- Inside a leg press's beam, two loose cables (5.5 and 3 mm) lie along the sloping bottom cover. A carriage slides past above them at up to 1 m/s. This part keeps them out of its way.
- Section datum: beam's centre plane (y, outward) and axis (z).
- Cover: stainless, 1.5 mm; its inner face rises outward at 26° from y = 68, z = -88. Its outside is visible and should stay plain.
- Moving parts: screw heads reach y = 91 between z = -64 and -75; beyond them, nothing comes below z = -52 out to y = 113.
- Lengthwise, the cables run from the cover's rear edge to 543 mm ahead of it.
- Load: only the cables' weight and springiness.
- One on each side of the beam: 80 a year.

A low wall is enough, as the cables only need a side to lie against. It is an angle of 0.91 mm stainless steel, laser cut and bent once at 1.5 mm radius.

The wall is 16 mm high and stands square to the slope. Its top ends about 5 mm below the carriage's body, and its face passes about 4 mm from the screw heads. The larger cable's top lies some 8 mm above the foot, so it cannot roll over the edge.

The 22 mm foot points outward under the cables and gives a broad strip for glue. Screws would show on the outside of the cover. At 550 mm long, the fence covers the run from near the cover's rear edge to beyond the place where the cables turn back. It has no holes and no hand, so one piece serves both sides.

The part in CadQuery (millimetres):

```python
"""Cable fence. Keeps the two loose cables clear of the carriage.

y and z count from the beam's centre plane and axis, x from the fence's middle, which lies 293 ahead of the cover's rear edge."""

import cadquery as cq

FOIL = 0.91
SKIN = 1.52
SPINE_H = 88
BEAM_HALF = 145
BEAM_FLAT = 68
BEAM_SIDE = 52
FENCE_L = 550
FENCE_AT = 36
FENCE_FOOT = 22
FENCE_H = 16
BEND = 1.5  # inside radius

# On the slope of the bottom cover.
start = cq.Vector(0, BEAM_FLAT, -SPINE_H - SKIN / 2)
way = cq.Vector(0, BEAM_HALF - SKIN / 2, 0.5 - BEAM_SIDE) - start
slope = cq.Plane(origin=start, xDir=way, normal=(1, 0, 0))

half = FOIL / 2
bend_end = half + BEND

fence = (
    cq.Workplane(slope)
    .center(FENCE_AT, (SKIN + FOIL) / 2)
    .moveTo(FENCE_FOOT, -half)
    .lineTo(bend_end, -half)
    .tangentArcPoint((-half, bend_end), relative=False)
    .lineTo(-half, FENCE_H)
    .lineTo(half, FENCE_H)
    .lineTo(half, bend_end)
    .tangentArcPoint((bend_end, half), relative=False)
    .lineTo(FENCE_FOOT, half)
    .close()
    .extrude(FENCE_L / 2, both=True)
)

result = fence
```
